This block guides four insulated wires onto their contact blades when an installer strikes them in with a 110 tool. Its underside sits on a circuit board: z 0, with x and y from the block's centre.

Wires lie along x, at 3.81 pitch in y. They are solid, 23 to 26 AWG, about 1 mm over the insulation. Each blade is a flat fork, 0.4 thick in x, 2.9 wide and standing from z 1.2 to 11.2. Its tines spread in y when the copper enters. Below, a tail 1.2 wide, with barbs 1.4 across, runs down into the board and must hold the block to it.

The next block's centre is 17 further along y, cables need the space beyond x ±3, and a lid hangs at z 18. The tool hits with up to 120 N. Flame-retardant, please; 960,000 a year.

A blow of 120 N ends on the floor of a wire slot. That floor, at z 7.7, bears on about 4.3 x 0.88 mm, so it sees some 32 MPa; V-0 polycarbonate takes this and is tough under impact.

The slots are 1 mm wide, flare at the top to lead the wire in, and narrow to 0.88 at the floor to pinch the insulation. Around each blade is a chamber of 1 x 3.15, which widens upward and gives the tines room to spread.

The floor is 1.2 thick. Its seats are 1.3 long, so the 1.4 barbs bite 0.05 at each end, and lead-ins help the tails start. Once soldered, the blades hold the block down.

At 5.6 x 16.6 x 13.5 it stays inside its room. It is moulded in many cavities, parted at the underside, with 0.5° draft.

The part in FreeCAD (millimetres):

```python
"""Punch-down block."""

import math

import FreeCAD as App
import Part
from FreeCAD import Vector

DRAFT = 0.5
WALL = 1.2
BLOCK_W = 5.6
BLOCK_L = 16.6
BLOCK_H = 13.5
BLOCK_R = 0.5
BLADE_PITCH, CHAMBER, WIRE_SLOT, WIRE_Z, LEAD_IN, SEAT_LEAD = 3.81, (1, 3.15), 1, 7.7, 0.8, 0.25
BLADE_Y = [(i - 1.5) * BLADE_PITCH for i in range(4)]
BLADE_T = 0.4
BARB_W = 1.4
GRIP = 0.1
PINCH = 0.12


def mirrored(half):
    """A whole outline from its right half."""
    return half + [(-x, *rest) for x, *rest in reversed(half) if x]


def rectangle(width, length, z):
    """A centred rectangular wire."""
    x, y = width / 2, length / 2
    return Part.makePolygon([Vector(-x, -y, z), Vector(x, -y, z), Vector(x, y, z),
                             Vector(-x, y, z), Vector(-x, -y, z)])


def rounded_rectangle(width, length, radius, z):
    """A centred rectangular wire with round corners."""
    x, y = width / 2 - radius, length / 2 - radius
    centres = [(x, y), (-x, y), (-x, -y), (x, -y)]
    arcs = [
        Part.makeCircle(radius, Vector(cx, cy, z), Vector(0, 0, 1), 90 * i, 90 * (i + 1))
        for i, (cx, cy) in enumerate(centres)
    ]
    edges = []
    for arc, following in zip(arcs, arcs[1:] + arcs[:1]):
        edges += [arc, Part.makeLine(arc.Vertexes[-1].Point, following.Vertexes[0].Point)]
    return Part.Wire(edges)


def flared(width, length, z, height, angle):
    """A rectangular pocket that widens upwards, with sharp corners."""
    growth = 2 * height * math.tan(math.radians(angle))
    return Part.makeLoft(
        [rectangle(width, length, z), rectangle(width + growth, length + growth, z + height)],
        True,
        True,
    )


def at_blades(tool):
    """A copy of the tool at each blade."""
    return Part.makeCompound([tool.translated(Vector(0, y, 0)) for y in BLADE_Y])


inset = BLOCK_H * math.tan(math.radians(DRAFT))
block = Part.makeLoft(
    [
        rounded_rectangle(BLOCK_W, BLOCK_L, BLOCK_R, 0),
        rounded_rectangle(BLOCK_W - 2 * inset, BLOCK_L - 2 * inset, BLOCK_R - inset, BLOCK_H),
    ],
    True,
    True,
)

# a chamber for each blade
block = block.cut(at_blades(flared(*CHAMBER, WALL, BLOCK_H, DRAFT)))

# wire slots, which narrow to pinch the insulation
outline = mirrored([((WIRE_SLOT - PINCH) / 2, WIRE_Z), (WIRE_SLOT / 2, BLOCK_H - 2 * LEAD_IN),
                    (WIRE_SLOT / 2 + LEAD_IN, BLOCK_H)])
points = [Vector(-BLOCK_W, y, z) for y, z in outline]
wire_slot = Part.Face(Part.makePolygon(points + points[:1])).extrude(Vector(2 * BLOCK_W, 0, 0))
block = block.cut(at_blades(wire_slot))

# seats, into whose ends the barbs bite
seat = Part.makeBox(BLADE_T + GRIP, BARB_W - GRIP, WALL,
                    Vector(-(BLADE_T + GRIP) / 2, -(BARB_W - GRIP) / 2, 0))
block = block.cut(at_blades(seat))

# their lead-ins
block = block.cut(at_blades(flared(BLADE_T + GRIP, BARB_W - GRIP, WALL - SEAT_LEAD, SEAT_LEAD, 40)))

result = block
Part.show(result)
```
